Cover the back of a robot's hand so that the finger motors' leads are protected and can still be reached. Datum: the wrist centre, y out of the back of the hand, z up towards the forearm.

The palm's flat joint face is at y 6. It is about 88 mm wide near the knuckles and 66 mm near the wrist, and its own collar begins at z −33. Pilot holes for 2.9 mm screws, 9 mm deep, are at x ±20, z −62. Four 1 mm leads run over the face at y 7.7, fanning out from the middle at z −68 to x ±10 and ±30 near z −90. The finger joints turn just beyond z −120.

It carries no load beyond knocks in handling. The same piece should fit left and right hands, 200 in all a year. It is on show, so the outside should run on smoothly from the palm.

The cover is a small domed lid that people see, and 200 a year don't pay for a mould. It is printed in PA12 and painted.

It is symmetric about the middle, so one shape fits both hands. The flat underside lies on the joint face at y 6. The outside continues the palm's oval and rises from about 6 mm thick at the knuckles to 13 mm at the wrist. It ends at z −118, short of the turning finger joints, and at z −33.3, 0.3 mm from the palm's collar.

Underneath, a pocket 3.5 mm deep gives the leads room. It is 24 mm wide near the wrist and opens to 70 mm towards the fingers, as they fan out.

Two 6.1 mm counterbores go down to 3 mm above the joint. A 9.5 mm screw then bites 6.5 mm into the palm, and its head is hidden from the side. Counterbores and pocket share 0.5 mm of height, so the pocket's sloping edge starts at z −64, 2 mm nearer the fingers than the screws. That leaves a wall of 2 mm beside each counterbore and still clears the leads. An edge that started level with the screws would leave only 0.14 mm, which is too thin to print.

CAD program (build123d, mm):

```python
"""Hand back."""

import functools
import math
from bisect import bisect
from itertools import accumulate
from build123d import *

X = Vector(1, 0, 0)
Y = Vector(0, 1, 0)
CUT, KEEP = Mode.SUBTRACT, Mode.INTERSECT
FAR = 500
CLEAR = {2: 2.4, 2.5: 2.9, 3: 3.4, 4: 4.5, 5: 5.5, 6: 6.6}
COUNTERBORE = {2: 4.2, 2.5: 4.9, 3: 6.1, 4: 7.6, 5: 9.2, 6: 11}
WRIST_DROP = 20
HAND_FLANGE = (50, 5)
PALM_Z = -WRIST_DROP - HAND_FLANGE[1]
PALM_ROWS = [(-118, -43, 43, 12, 4), (-95, -44, 44, 15, 3.6), (-65, -41, 41, 18, 3.2), (-42, -33, 33, 19, 2.8), (PALM_Z, -26, 26, 20, 2.6)]
PALM_SPLIT, COVER_SCREWS = 6, [(-20, -62), (20, -62)]


def on(axis, level, places):
    """Places of a view along an axis, as points at that level: (y, z) along X, (x, z) along Y, (x, y) along Z."""
    return [Vector(level, u, v) if axis == X else Vector(u, level, v) if axis == Y else Vector(u, v, level) for u, v in places]


def outline(*corners):
    """A face through corners (u, v) or (u, v, radius)."""
    points, runs = [Vector(c[0], c[1]) for c in corners], []
    for k, (c, p) in enumerate(zip(corners, points)):
        a, b = (points[k - 1] - p).normalized(), (points[(k + 1) % len(points)] - p).normalized()
        r, half = c[2] if len(c) > 2 else 0, math.radians(a.get_angle(b)) / 2
        runs.append([p + a * (r / math.tan(half)), p + (a + b).normalized() * (r / math.sin(half) - r), p + b * (r / math.tan(half))] if r else [p])
    return joined(runs)


def joined(runs):
    edges = []
    for run, following in zip(runs, runs[1:] + runs[:1]):
        if len(run) == 3:
            edges.append(Edge.make_three_point_arc(*run))
        if (following[0] - run[-1]).length > 1e-6:
            edges.append(Edge.make_line(run[-1], following[0]))
    return Face(Wire(edges))


def mirrored(*half):
    """An outline that is symmetric about u = 0."""
    return outline(*half, *[(-c[0], *c[1:]) for c in half[::-1]])


def oblong(u0, u1, v0, v1, r=0):
    return outline((u0, v0, r), (u1, v0, r), (u1, v1, r), (u0, v1, r))


def pad(faces, axis, a, b, mode=Mode.ADD):
    """Extrudes faces of the view along an axis, from level a to level b."""
    plane = Plane.YZ.offset(a) if axis == X else Plane.XZ.offset(-a) if axis == Y else Plane.XY.offset(a)
    return extrude([plane * f for f in (faces if isinstance(faces, list) else [faces])], amount=abs(b - a), dir=axis * (b - a), mode=mode)


def half_section(corners):
    """A face from corners (diameter, z) or (diameter, z, chamfer)."""
    points, broken = [Vector(c[0] / 2, 0, c[1]) for c in corners], []
    for k, (c, p) in enumerate(zip(corners, points)):
        broken += [p + (q - p).normalized() * c[2] for q in (points[k - 1], points[(k + 1) % len(points)])] if len(c) > 2 else [p]
    return Face(Wire.make_polygon(broken))


def sink(points, way, *corners):
    """Cuts a round hollow of that half section at each point."""
    tool = Solid.revolve(half_section(corners), 360, Axis.Z)
    add([Plane(p, z_dir=way).location * tool for p in points], mode=CUT)


def counterbore(points, way, screw, sunk, depth):
    sink(points, way, (0, 0), (COUNTERBORE[screw], 0), (COUNTERBORE[screw], sunk), (CLEAR[screw], sunk), (CLEAR[screw], depth), (0, depth))


def section(z, x0, x1, half, n):
    """A full oval across z; n = 2 is an ellipse, 4 nearly square."""
    power = lambda v: math.copysign(abs(v) ** (2 / n), v)
    fine = [Vector((x0 + x1) / 2 - (x1 - x0) / 2 * power(math.cos(t)), half * power(round(math.sin(t), 12)), z) for t in (k * math.pi / 200 for k in range(401))]
    run = [0, *accumulate((b - a).length for a, b in zip(fine, fine[1:]))]
    spots = [(bisect(run, s := run[-1] * k / 24) - 1, s) for k in range(24)]
    points = [fine[i] + (fine[i + 1] - fine[i]) * ((s - run[i]) / (run[i + 1] - run[i])) for i, s in spots]
    return Wire([Edge.make_spline(points, periodic=True, parameters=list(range(25)))])


def even(rows, count=20):
    """Rows at even steps, on curves that pass through the given ones and never overshoot them."""
    steps = [math.hypot(b[0] - a[0], max(abs(v - u) for u, v in zip(a[1:4], b[1:4]))) for a, b in zip(rows, rows[1:])]
    rates = [[(v - u) / h for u, v in zip(a, b)] for a, b, h in zip(rows, rows[1:], steps)]
    slopes = [rates[0], *([2 * p * q / (p + q) if p * q > 0 else 0 for p, q in zip(a, b)] for a, b in zip(rates, rates[1:])), rates[-1]]
    out = []
    for i in range(count):
        s, k = i * sum(steps) / (count - 1), 0
        while k < len(steps) - 1 and s > steps[k]:
            s, k = s - steps[k], k + 1
        t, h = s / steps[k], steps[k]
        out.append([(1 + 2 * t) * (1 - t) ** 2 * a + t * (1 - t) ** 2 * h * p + t * t * (3 - 2 * t) * b + t * t * (t - 1) * h * q for a, b, p, q in zip(rows[k], rows[k + 1], slopes[k], slopes[k + 1])])
    return out


def skin(rows, wall=0, shut=(False, False)):
    """A smooth solid through the rows. With a wall it is the room inside, which runs past each end that isn't shut."""
    rows, moved = even(rows), []
    for k, row in enumerate(rows):
        a, b = rows[max(k - 1, 0)], rows[min(k + 1, len(rows) - 1)]
        slopes = [way * (b[i] - a[i]) / (b[0] - a[0]) for i, way in ((1, -1), (2, 1), (3, 1))]
        rise = wall * math.sin(math.atan(sum(slopes) / 3))
        if wall and k in (0, len(rows) - 1) and not shut[k > 0]:
            rise = 1 if k else -1
        back, front, side = (wall * math.hypot(1, s) - rise * s for s in slopes)
        moved.append((row[0] + rise, row[1] + back, row[2] - front, row[3] - side, row[4]))
    return Solid.make_loft([section(*row) for row in moved])


@functools.cache
def palm_body():
    return skin(PALM_ROWS)


with BuildPart() as cover:
    add(palm_body())
    pad(oblong(-FAR, FAR, -FAR, PALM_Z - 8.3), Y, PALM_SPLIT, FAR, KEEP)
    pad(mirrored((35, -108, 4), (35, -74, 4), (12, -64, 4), (12, -42, 4)), Y, PALM_SPLIT, PALM_SPLIT + 3.5, CUT)  # room for the motors' leads, 2 mm from the counterbores
    counterbore(on(Y, PALM_SPLIT + 24, COVER_SCREWS), -Y, 3, 21, 24)

result = cover.part
```
